We need the legs that hold up the deck of a bench bath, with tank and control head on it, inside a dry cabinet. Four stand in each unit, so 6,000 a year.

Heights are from the bench, widths from the leg's centreline.
- Base: a vertical rim with two 4.5 mm holes at ±15 mm, height 22 mm.
- Deck: its underside rests on the leg at 416.5 mm. An M4 screw enters from the side at 406.5 mm, on the centreline, and needs a thread.
- One leg holds a coil of thin tube by M4 studs on the centreline at 67.5 and 182.5 mm. Another holds a cable clip at 67.5 mm.

The load is 230 N over four legs. Count on only two bearing: 115 N each, straight down.

This is a light column with holes in one plane, so a flat laser-cut strip does the job. Galvanised DX51D needs no paint in a dry cabinet.

The strip is 22 × 3 mm. At a 4 mm hole its second moment is 18 × 3³/12 = 40.5 mm⁴. Over the 384.5 mm between base studs and deck screw it buckles, taken as pinned, at π² × 210,000 × 40.5/384.5² = 570 N, five times the load.

The foot widens to 44 × 16 mm to take both base studs, with 5 mm of metal outside each hole. The top edge ends at 416.5 mm, so the deck sits on it and the screw only locates. A 5.4 mm hole there takes a self-clinching M4 nut.

Every leg gets the two stud holes on the centreline, so one part fits all four places. Corners are rounded to 2 mm.

The model, in OpenSCAD:

```openscad
// Upright.

$fn = 96;

FOOT_H = 12;
// four uprights carry the bath
UPRIGHT_W = 22;
UPRIGHT_T = 3;
UPRIGHT_FOOT = [44, 16];
UPRIGHT_SPAN = 30;
UPRIGHT_Z = 10;
CLINCH_M4 = 5.4;
DECK_Z = 418;
DECK_T = 1.5;
DECK_SCREW_DOWN = 11.5;
UPRIGHT_STUDS = [for (s = [-1, 1]) [s * UPRIGHT_SPAN / 2, FOOT_H + UPRIGHT_Z]];
CAP_Z = 125;
CAP_COIL = 45;
COIL_TIE_REACH = 12.5;
COIL_STUDS = [for (s = [-1, 1]) [0, CAP_Z + s * (CAP_COIL + COIL_TIE_REACH)]];

foot = FOOT_H + UPRIGHT_Z;
corner_r = 2;
eps = 0.01;

// Holes through the plate.
module holes(spots, d, depth) {
    for (p = spots)
        translate([p[0], p[1], -eps])
            cylinder(d = d, h = depth + 2 * eps);
}

module blank() {
    offset(r = corner_r) offset(delta = -corner_r)      // outer corners
        offset(r = -corner_r) offset(delta = corner_r)  // inner corners
            union() {
                translate([0, foot])
                    square(UPRIGHT_FOOT, center = true);
                translate([-UPRIGHT_W / 2, foot])
                    square([UPRIGHT_W, DECK_Z - DECK_T - foot]);
            }
}

module upright() {
    difference() {
        linear_extrude(height = UPRIGHT_T) blank();
        holes(concat(UPRIGHT_STUDS, COIL_STUDS), 4, UPRIGHT_T);
        holes([[0, DECK_Z - DECK_SCREW_DOWN]], CLINCH_M4, UPRIGHT_T);
    }
}

upright();
```
